Between its two arms a grill's lid must rock freely, so that it settles level on the bread. Each arm needs a bearing at that axis.

Distances run outward from the lid's side wall:

- The arm lies from 3.5 to 6.5 mm and has a 9 mm hole.
- An M6 × 16 button-head screw with a washer, 12 mm across, is driven into a thread behind the wall. It must be fully tight while the arm stays free.
- The lid weighs about 4.6 kg, shared by two bearings, and rocks about 22° in all.
- It runs hot, close to food, and nobody will oil it.

Yearly need: 2,000, two for each grill.

If the screw clamped the arm, the lid could not rock. So the screw clamps this bush instead, and the arm turns on it.

The bush is 6.9 mm long. A rim, 12 mm in diameter and 3.1 mm thick, stands on the wall and spaces the arm off it. From the rim to the screw's washer there are 3.8 mm for a 3 mm arm, so 0.8 mm of play remains however hard the screw is tightened.

The barrel is 8.9 mm, 0.1 mm under the arm's hole, and the bore is 6.2 mm for the screw. Half the lid's weight, 23 N, on 8.9 × 3 mm gives 0.9 MPa, which is very light for a bearing.

Phosphor bronze runs dry against a stainless arm without seizing. The part is turned, drilled and parted off in one chucking, with a 0.2 mm chamfer to help the arm on.

CAD program (FreeCAD, mm):

```python
"""Bush. Clamped by its screw; longer than the arm is thick, so that the lid rocks freely."""

import FreeCAD as App
import Part
from FreeCAD import Vector

ARM_HOLE = 9
BUSH_D, BUSH_RIM, BUSH_L, BUSH_BORE, BUSH_PLAY = 12, 3.1, 6.9, 6.2, 0.1

rim = Part.makeCylinder(BUSH_D / 2, BUSH_RIM)
neck = Part.makeCylinder((ARM_HOLE - BUSH_PLAY) / 2, BUSH_L - BUSH_RIM, Vector(0, 0, BUSH_RIM))
top_edges = [e for e in neck.Edges if e.BoundBox.ZMin > BUSH_L - 0.1]
neck = neck.makeChamfer(0.2, top_edges)
bore = Part.makeCylinder(BUSH_BORE / 2, BUSH_L + 2, Vector(0, 0, -1))

bush = rim.fuse(neck).cut(bore).removeSplitter()

result = bush
Part.show(result)
```
